The foot of a bench-mounted robot arm, 600 a year, carries about 29 kg and a tipping moment of 200 N m at peak, seals to IP54 and must stay inside a 190 mm circle. Taking the bench top and the first joint's axis as datum, the bench has four M8 holes on Ø148 at 45° and two 6 mm dowels at x = ±73.3, y = 10 mm; the joint lands at a height of 51.5 mm with a Ø89.9 spigot 7.5 mm long, ten M4 screws on Ø100 every 30° except at 90° and 270°, and an M3 locating screw at 90°, 4 mm below that face. An M20 × 1 panel socket with a 13 mm shank faces 90°, and inside there must be room for a slack loop of 5.3 mm cable that the joint twists by 360° either way, and for one M4 screw each for a cable clip and an earth lead.

All the main faces are round, so I turn it from 6061 bar and drill it. The foot is Ø170 × 20 mm, which leaves 6.75 mm outside the bolt holes. With the arm out over one bolt, 200 N m puts 200 / (2 × 0.074) = 1.35 kN on the one opposite, little for an M8.

The neck is Ø120 with a Ø90 bore. Its 15 mm wall takes the ring of M4 threads, and a spot face 2 mm deep for the socket leaves 13 mm, the length of the socket's shank. The socket sits 33.5 mm up, in the gap that the joint's screws leave at 90°.

Inside, a Ø60 well goes down to a 5 mm floor. The loop lies there, and the deeper room also lengthens the stretch of cable that shares the twist. The ledge round the well is 19 mm thick and takes the clip and earth threads without breaking through. The bottom is closed, so nothing enters from the bench; the price is that the socket can be changed only with the arm off.

The model, in FreeCAD:

```python
"""Base."""

import math
import FreeCAD as App
import Part
from FreeCAD import Vector

SHOULDER_HEIGHT = 122
LEAD = 0.5
PITCH = {2: 0.4, 2.5: 0.45, 3: 0.5, 4: 0.7, 5: 0.8, 6: 1}
LOCATOR_BACK = 4


class LARGE:
    face_z = -70.5
    spigot_d = 90
    bolt_m, bolt_r, bolt_angles, bolt_depth = 4, 50, (30, 60, 90, 120, 150, 210, 240, 270, 300, 330), 9.5


BASE_D, BASE_THICK, NECK_D, BASE_TOP = 170, 20, 120, SHOULDER_HEIGHT + LARGE.face_z
FOOT_R, FOOT_HOLE, FOOT_ANGLES, FOOT_DOWEL, FOOT_DOWEL_Y = 74, 8.5, (45, 135, 225, 315), 6, 10
BASE_FLOOR = 19
SOCKET_Z = 33.5
SOCKET_THREAD = 20
SOCKET_SEAT = 58
SOCKET_SPOT = 24
WELL_D, WELL_FLOOR = 60, 5  # the trunk's slack loop lies here
EARTH_AT = (36, 0)
FLOOR_THREAD = 8.5
CLIP_AT = (-36, 0)


def around(r, angle, z=0):
    return Vector(r * math.cos(math.radians(angle)), r * math.sin(math.radians(angle)), z)


def ring_of(r, angles, z=0):
    return [around(r, a, z) for a in angles]


def broken(corners):
    """The points of an outline whose corners are (radius, z) or (radius, z, chamfer)."""
    points = []
    for k, (r, z, *size) in enumerate(corners):
        for other in (corners[k - 1], corners[(k + 1) % len(corners)]) if size else ():
            share = size[0] / math.dist((r, z), other[:2])
            points.append((r + (other[0] - r) * share, z + (other[1] - z) * share))
        if not size and (r, z) not in points[-1:]:
            points.append((r, z))
    return points


def half_section(corners):
    points = [Vector(r, 0, z) for r, z in broken(corners)]
    return Part.Face(Part.makePolygon(points + points[:1]))


DOWN = Vector(0, 0, -1)
DRILL_PAST = 1.6


def blind_hole(d, depth):
    """A tapped hole, and the drilled hole under it."""
    thread = Part.makeCylinder(d / 2, depth, Vector(0, 0, 0), DOWN)
    drilled = Part.makeCylinder((d - PITCH[d]) / 2, depth + DRILL_PAST, Vector(0, 0, 0), DOWN)
    return thread.fuse(drilled).removeSplitter()


def coupling_holes(j):
    """The tapped ring in a coupling face at z = 0, and the cross hole for its locating screw."""
    hole = blind_hole(j.bolt_m, j.bolt_depth)
    holes = [hole.translated(p) for p in ring_of(j.bolt_r, j.bolt_angles)]
    holes.append(Part.makeCylinder(1.5, 17, Vector(j.spigot_d / 2 - 1, 0, -LOCATOR_BACK), Vector(1, 0, 0)))
    return Part.makeCompound(holes)


def base_outline():
    bore = LARGE.spigot_d / 2
    return [(0, 0), (BASE_D / 2, 0, LEAD), (BASE_D / 2, BASE_THICK, LEAD), (NECK_D / 2, BASE_THICK, 1.5), (NECK_D / 2, BASE_TOP, 1), (bore, BASE_TOP, LEAD), (bore, BASE_FLOOR),
            (WELL_D / 2, BASE_FLOOR, 1), (WELL_D / 2, WELL_FLOOR), (0, WELL_FLOOR)]


def foot_dowels():
    return [Vector(side * math.sqrt(FOOT_R ** 2 - FOOT_DOWEL_Y ** 2), FOOT_DOWEL_Y, 0) for side in (1, -1)]


base = half_section(base_outline()).revolve(Vector(0, 0, 0), Vector(0, 0, 1), 360)
for p in ring_of(FOOT_R, FOOT_ANGLES):
    base = base.cut(Part.makeCylinder(FOOT_HOLE / 2, BASE_THICK, p))
for p in foot_dowels():
    base = base.cut(Part.makeCylinder(FOOT_DOWEL / 2, BASE_THICK, p))

coupling = coupling_holes(LARGE)
coupling.Placement = App.Placement(Vector(0, 0, BASE_TOP), App.Rotation(Vector(0, 0, 1), 90))
base = base.cut(coupling)

socket = Vector(0, NECK_D / 2, SOCKET_Z)
inward = Vector(0, -1, 0)
base = base.cut(Part.makeCylinder(SOCKET_SPOT / 2, NECK_D / 2 - SOCKET_SEAT, socket, inward))
base = base.cut(Part.makeCylinder(SOCKET_THREAD / 2, 20, socket, inward))

for x, y in (EARTH_AT, CLIP_AT):
    base = base.cut(blind_hole(4, FLOOR_THREAD).translated(Vector(x, y, BASE_FLOOR)))

result = base.removeSplitter()
Part.show(result)
```
